Nine of these in every crane control join or part two fixed contacts when a button moves, so we need 180,000 a year. Each carries 4 A at 250 V.

- Fixed contacts lie 5.6 mm either side of the centre.
- Bought contact rivets go on the bridge to meet them: 3.5 mm head, 1.5 mm shank, set in a 1.6 mm hole.
- The carrier is a plate 4.4 mm thick. The bridge crosses it in a window 4.4 mm wide and is put in through a wider part, 5.7 mm wide and 2.6 mm high. It must then stay centred by itself, free to lift and tilt a little.
- A coil spring, 4 mm outside and 3.3 mm inside, presses on its middle with up to 2.3 N.
- The chamber around it is 16.6 mm wide.

Contacts run dry.

At this number it has to fall finished from a press tool: 1 mm brass strip, pierced, half-sheared and blanked, then tumbled to take off the burrs.

The blank is 15.8 x 5.4 mm, 0.4 mm clear of the chamber at each end. The rivet holes keep 1.5 mm of metal to the end, more than the strip's thickness.

A waist, 4.1 mm wide and 4.8 mm long, runs in the carrier's window. The shoulders at its ends stand 0.2 mm off the carrier's faces, so the bridge cannot slide out endways but can still tilt until both contacts touch.

A pip, 2.4 mm across and 0.5 mm high, centres the spring without another part. It is half-sheared, so the metal stays joined. Even without counting the pip itself, 4.1 x 1 − 2.4 x 0.5 = 2.9 mm² is left there, or 1.4 A/mm² at 4 A.

The part in FreeCAD (millimetres):

```python
"""Bridge."""

import FreeCAD as App
import Part
from FreeCAD import Vector

PUSHER_T = 4.4
BRIDGE_T = 1
RIVET_D = 1.6
BRIDGE_L = 15.8
BRIDGE_W = 5.4
WAIST = 4.1
PIP_D = 2.4
PIP_H = 0.5
CONTACT_Y = 5.6


def waisted(length):
    """The flat of the bridge, whose waist runs in the carrier's window."""
    flat = Part.makeBox(BRIDGE_W, length, BRIDGE_T, Vector(-BRIDGE_W / 2, -length / 2, 0))
    notch = PUSHER_T + 0.4
    for x in (-WAIST / 2 - 2, WAIST / 2):
        flat = flat.cut(Part.makeBox(2, notch, BRIDGE_T, Vector(x, -notch / 2, 0)))
    corners = [e for e in flat.Edges if e.BoundBox.ZLength > BRIDGE_T / 2]
    return flat.makeFillet(0.3, corners)


bridge = waisted(BRIDGE_L)

# a half-sheared pip centres the spring
bridge = bridge.fuse(Part.makeCylinder(PIP_D / 2, PIP_H, Vector(0, 0, BRIDGE_T)))
bridge = bridge.cut(Part.makeCylinder(PIP_D / 2, PIP_H))

for y in (-CONTACT_Y, CONTACT_Y):
    bridge = bridge.cut(Part.makeCylinder(RIVET_D / 2, BRIDGE_T + 2, Vector(0, y, -1)))

result = bridge.removeSplitter()
Part.show(result)
```
